Between the end plate of a vacuum capacitor and its alumina insulator sits a short ring that seals the vacuum and carries 60 A of RF current. Measured from the plate's step, the plate offers a spigot of 71.45 mm diameter, 3 mm high, and the insulator's flat end lies at 9 mm, 81 mm outside and 70 mm inside. Both seams must stay tight while the parts warm and cool through 100 K, although alumina grows far less than metal. Air presses from outside with 1 bar. An electrode of the opposite pole, 62 mm in diameter, moves inside the ring, with up to 10 kV between them. The maker needs 1,000 a year and can pay for simple formers but not for press dies.

Copper outgrows alumina by about 10 millionths per kelvin, so over 100 K the seam sees 0.04 mm of difference on the radius. The ring has to give way, not the ceramic. I use soft OFHC copper and make the wall 0.6 mm thick; bending stiffness goes with the cube, so that is about a fifth of a 1 mm wall's.

Spinning needs only a former, and the open 15° flare comes off it freely. The flare takes the outside from 73.5 to 76.4 mm, which sets the foot near the middle of the insulator's wall. A 10 mm radius eases the bend.

At the plate end I leave the wall 1 mm thick for 2.5 mm and bore it to 71.5 mm, a close fit for brazing on the spigot. The bore stays about 5 mm from the moving electrode, so the field there is about 2 kV/mm.

The part in CadQuery (millimetres):

```python
"""Lower collar."""

from math import cos, radians, tan
import cadquery as cq

EDGE = 0.3  # edge break
COLLAR_D = 73.5
COLLAR_SEAT_D, COLLAR_SEAT_L = 71.5, 2.5  # bored to fit the plate
FLARE, FLARE_H, FLARE_R = radians(15), 5.5, 10
LOWER_COLLAR_H = 9
LOWER_COLLAR_T = 0.6
FOOT_D = COLLAR_D + 2 * FLARE_H * tan(FLARE)


def half_section(*corners):
    """The outline of a round piece, from corners given as (diameter, z)."""
    return cq.Workplane("XZ").polyline([(d / 2, z) for d, z in corners]).close()


def rims(piece, *corners):
    """The round edges of a piece at these (diameter, z)."""
    return piece.edges("%CIRCLE").filter(
        lambda e: any(abs(2 * e.radius() - d) < 1e-3 and abs(e.Center().z - z) < 1e-3
                      for d, z in corners))


def collar_bore(height, wall):
    """Corners (diameter, z) inside a collar, from its foot on the ceramic to its seat on the plate."""
    bore = COLLAR_D - 2 * wall
    return [(FOOT_D - 2 * wall / cos(FLARE), height), (bore, height - FLARE_H + wall * tan(FLARE / 2)),
            (bore, COLLAR_SEAT_L + EDGE), (COLLAR_SEAT_D, COLLAR_SEAT_L), (COLLAR_SEAT_D, 0)]


height = LOWER_COLLAR_H
wall = LOWER_COLLAR_T

knee = (COLLAR_D, height - FLARE_H)
shell = half_section(
    (COLLAR_D, 0), knee, (FOOT_D, height), *collar_bore(height, wall)
).revolve(360, (0, 0, 0), (0, 1, 0))

result = rims(shell, knee).fillet(FLARE_R)
```
